Shuts in the small circuit board that steers a drone's camera gimbal.

- Datum: the top of the metal plate on which the board lies, at the pan axis; y rearward.
- Board: 26 wide, 17 long, 5 mm high, centred at y −23.5, stuck to the plate. It is varnished against the wet.
- The plate is 29 mm wide here and ends at y −39. It has two 2.5 mm holes at x ±11, y −35.5, reached from below.
- Another sheet hangs 9 mm above. The plate floats on dampers, so leave 2 mm between them.
- Leads: a flat group of three leaves forward along the middle, about 4.5 mm wide. Four looms leave rearward along the middle, about 3 mm wide, and one more at x 8, 1.4 mm thick.
- Screw heads round the pan axis start at y −9.
- Outdoors under the fuselage, in splashes. One per aircraft, 100 a year.

The plate is already the floor, so this only needs to be a lid. It is printed in PA12 with 1.2 mm side walls and roof.

The board gets 0.3 mm of play all round, which makes the lid 29 mm wide, as wide as the plate. Inside height is 5.3 mm and outside 6.5 mm, leaving 2.5 mm under the sheet above.

Both screws come from below at the front, so the front wall is 6.7 mm thick and has two 1.7 mm pilot holes for tapping screws. That thickness also makes a short channel for the supply leads: a notch 5.5 mm wide runs through it and keeps them side by side. At the rear, notches of 4.5 and 2.5 mm let the looms out.

All the notches are open below, so the lid drops over leads that are already plugged in. They also let some spray in, which the board's varnish has to keep off its circuits. The lid ends at y −13.5, clear of the motor's screws. The upper edges are rounded by 1 mm.

CAD program (CadQuery, mm):

```python
"""Controller case. A lid on the gimbal plate, which shuts the controller in; its thick front wall takes the screws and guides the supply leads."""

import cadquery as cq

PILOT = 1.7
PLATE_TONGUE = 39
CONTROLLER_SIZE, CONTROLLER_Y = (26, 17, 5), -23.5  # in a case on the plate
CASE_WALL, CASE_PLAY, CASE_SCREWS = 1.2, 0.3, ((-11, -35.5), (11, -35.5))
CASE_W = CONTROLLER_SIZE[0] + 2 * (CASE_PLAY + CASE_WALL)
CASE_MOUTHS = [(0, -1, 5.5), (0, 1, 4.5), (8, 1, 2.5)]  # x, end and width of the notches for its leads

width, length, high = CONTROLLER_SIZE
room, rear = high + CASE_PLAY, CONTROLLER_Y + length / 2 + CASE_PLAY + CASE_WALL

case = (
    cq.Workplane("XY")
    .center(0, (rear - PLATE_TONGUE) / 2)
    .rect(CASE_W, rear + PLATE_TONGUE)
    .extrude(room + CASE_WALL)
    .edges("|Z")
    .fillet(2)
    .faces(">Z")
    .edges()
    .fillet(1)
)

cavity = (
    cq.Workplane("XY")
    .center(0, CONTROLLER_Y)
    .rect(width + 2 * CASE_PLAY, length + 2 * CASE_PLAY)
    .extrude(room)
    .edges("|Z")
    .fillet(1)
)
case = case.cut(cavity)
for x, end, wide in CASE_MOUTHS:
    mouth = cq.Workplane("XY").center(x, CONTROLLER_Y + end * length / 2).rect(wide, length).extrude(room)
    case = case.cut(mouth)
case = case.cut(cq.Workplane("XY").pushPoints(CASE_SCREWS).circle(PILOT / 2).extrude(room))

result = case
```
